- Covers the ring of screws at a coupling of a robot arm, against dust and so that nothing catches.
- Its seat is a groove of Ø165, 20 mm wide, open at one end, where the next part of the arm follows within 1 mm. The arm beside it is Ø168.
- In the seat lie twelve countersunk screw heads and eleven pin ends, each 0.5 mm below the surface.
- It is put on after the arm is coupled, over housings of Ø212 and more, and must come off by hand when a dealer opens the joint.
- It turns with the arm and carries no load.
- Packing halls, 5 to 40 °C, wiped with cleaner.
- Number: 600 a year.

A rigid cover would have to be split and fastened to get past the Ø212 housing. A closed elastic ring just stretches over it, by about 34% at that diameter, which silicone takes easily.

The section can then be as plain as possible: Ø162 outside, Ø158 inside and 20 mm long, the seat's full width. It is cut to length from extruded tube, so there is no mould.

On its Ø165 seat the band stays stretched by 7 mm, or 4.4%. A tube of Ø164 inside would be stretched by 1 mm, or 0.6%, which is too little to keep it in place: silicone grows by about 0.025% per degree more than the aluminium seat, so warming from 20 to 40 °C takes 0.8 mm of it, and the motor's heat and the tube's own tolerance take the rest. A loose band can creep across the 1 mm gap and rub on the next part. Of the 7 mm, the same warming leaves 6.2 mm for the motor's heat and the tolerance, and the band still rolls off by hand. The stretch shortens it to about 19.6 mm, which still covers the screws and pins. The wall is 2 mm in a groove 1.5 deep, so it stands about 0.5 mm proud of the arm and gives the fingers an edge. The screw heads lie below the seat and don't show through as bumps.

The part in CadQuery (millimetres):

```python
"""Wide band."""

import cadquery as cq


class WIDE:
    """The sizes of the wide coupling."""

    outside = 168
    band = 20


BAND = 1.5
BAND_GRIP = 0.5  # stands proud of the arm, for the fingers
BAND_STRETCH = 7  # the tube's bore is so much smaller than its seat


def make_band(c):
    """As cut from the tube, before it is stretched on."""
    bore = c.outside - 2 * BAND - BAND_STRETCH
    return (
        cq.Workplane("XY")
        .circle(bore / 2 + BAND + BAND_GRIP)
        .circle(bore / 2)
        .extrude(c.band)
    )


result = make_band(WIDE)
```
